Operators refill a robot's part store from behind, through a door in a see-through wall, and this is that wall. Seen from behind, with heights from the floor, it is screwed to two legs by M5 screws 320 mm either side of centre at 952, 1,313.5 and 1,675 mm, above a table whose top is at 880 mm; no finger may pass under it (ISO 13857). The door leaf, 454 x 594 mm, is centred at 1,313.5 mm; its hinges take M5 screws 243.5 mm left of centre, 185 and 215 mm above and below the door's middle, and its lock takes two 248 mm right of centre, 30 mm above and below. Someone may pull at the locked door with 150 N. 40 a year.

The wall must be seen through and survive a knock from a steel blank, so it is 5 mm polycarbonate, which is tough where acrylic would crack. A router cuts outline, doorway and holes from sheet in one clamping.

The pane is 664 mm wide, 12 mm past the screw lines, and 863 mm high. Its lower edge sits at 882 mm, so the slot above the table is 2 mm, too narrow for a finger.

The doorway is 460 x 600 mm, which leaves 3 mm all round the door. Its corners have a 13 mm radius, as a sharp inside corner would start a crack. About 100 mm of sheet remains on each side for hinges and lock. The middle leg screw is level with the lock and 78 mm from its screws, so a pull reaches the leg by a short path. How far the pane flexes at 150 N is to be tested.

The model, in build123d:

```python
"""Rear pane."""

from build123d import *

BAR = 40
CORNER_R = 10
STATION_W = 680
BENCH_Z = 876
BENCH_T = 4
BENCH_GAP = 2
PANE_T, PANE_Z = 5, (BENCH_Z + BENCH_T + BENCH_GAP, 1745)  # no finger passes under a pane (ISO 13857)
PANEL_EDGE, PANEL_INSET = 12, 70
DOORWAY = (460, 600)
DOOR_GAP = 3
HINGE_PITCH = 30
HINGE_SPAN = 400
CLEAR = {4: 4.5, 5: 5.5, 6: 6.6, 8: 9, 10: 11, 12: 13.5, 16: 17.5, 20: 22}
ABOVE = (Align.CENTER, Align.CENTER, Align.MIN)
CUT = Mode.SUBTRACT


def spots(face, points, z=0):
    """Places at the points of a face, which is a place or a height."""
    face = face if isinstance(face, Location) else Pos(0, 0, face)
    return [face * Pos(x, y, z) for x, y in points]


def boss(d, z0, z1, *places, mode=Mode.ADD):
    with Locations(*[place * Pos(0, 0, z0) for place in places or [Pos()]]):
        Cylinder(d / 2, z1 - z0, align=ABOVE, mode=mode)


def drill(face, points, d, depth):
    if points:
        boss(d, -depth, 0, *spots(face, points), mode=CUT)


def rounded(w, h, r, z=0, at=(0, 0)):
    with BuildSketch(Plane.XY.offset(z), mode=Mode.PRIVATE) as shape:
        with Locations(at):
            RectangleRounded(w, h, r)
    return shape.sketch


def shifted(points, x, y=0):
    return [(px + x, py + y) for px, py in points]


LEG_X = (STATION_W - BAR) / 2
PANE_SCREW_Z = (PANE_Z[0] + PANEL_INSET, sum(PANE_Z) / 2, PANE_Z[1] - PANEL_INSET)


def panel(leg, span, t, screws, holes=(), bores=()):
    with BuildPart() as sheet:  # y is the height above its lower edge
        extrude(rounded(2 * (leg + PANEL_EDGE), span[1] - span[0], 4, at=(0, (span[1] - span[0]) / 2)), t)
        drill(t, shifted([(side * leg, z) for side in (-1, 1) for z in screws] + list(holes), 0, -span[0]), CLEAR[5], t)
        for at, d in bores:
            drill(t, shifted([at], 0, -span[0]), d, t)
    return sheet.part


def leaf_holes(side):
    return [(side * HINGE_PITCH / 2, y) for y in (-HINGE_PITCH / 2, HINGE_PITCH / 2)]


DOOR_Z, HINGE_X, LATCH_X = sum(PANE_Z) / 2, (DOOR_GAP - DOORWAY[0]) / 2, DOORWAY[0] / 2
HINGES_AT = [(HINGE_X, side * HINGE_SPAN / 2) for side in (-1, 1)]
DOOR_SWITCH_HOLES, ACTUATOR_HOLES = ([(x, y) for y in (-30, 30)] for x in (18, -18))
DOORWAY_HOLES, DOOR_HOLES = ([p for at in HINGES_AT for p in shifted(leaf_holes(side), *at)] for side in (-1, 1))

with BuildPart() as pane:
    add(panel(LEG_X, PANE_Z, PANE_T, PANE_SCREW_Z, shifted(DOORWAY_HOLES + shifted(DOOR_SWITCH_HOLES, LATCH_X), 0, DOOR_Z)))
    extrude(rounded(*DOORWAY, CORNER_R + DOOR_GAP, at=(0, DOOR_Z - PANE_Z[0])), PANE_T, mode=CUT)

result = pane.part
```
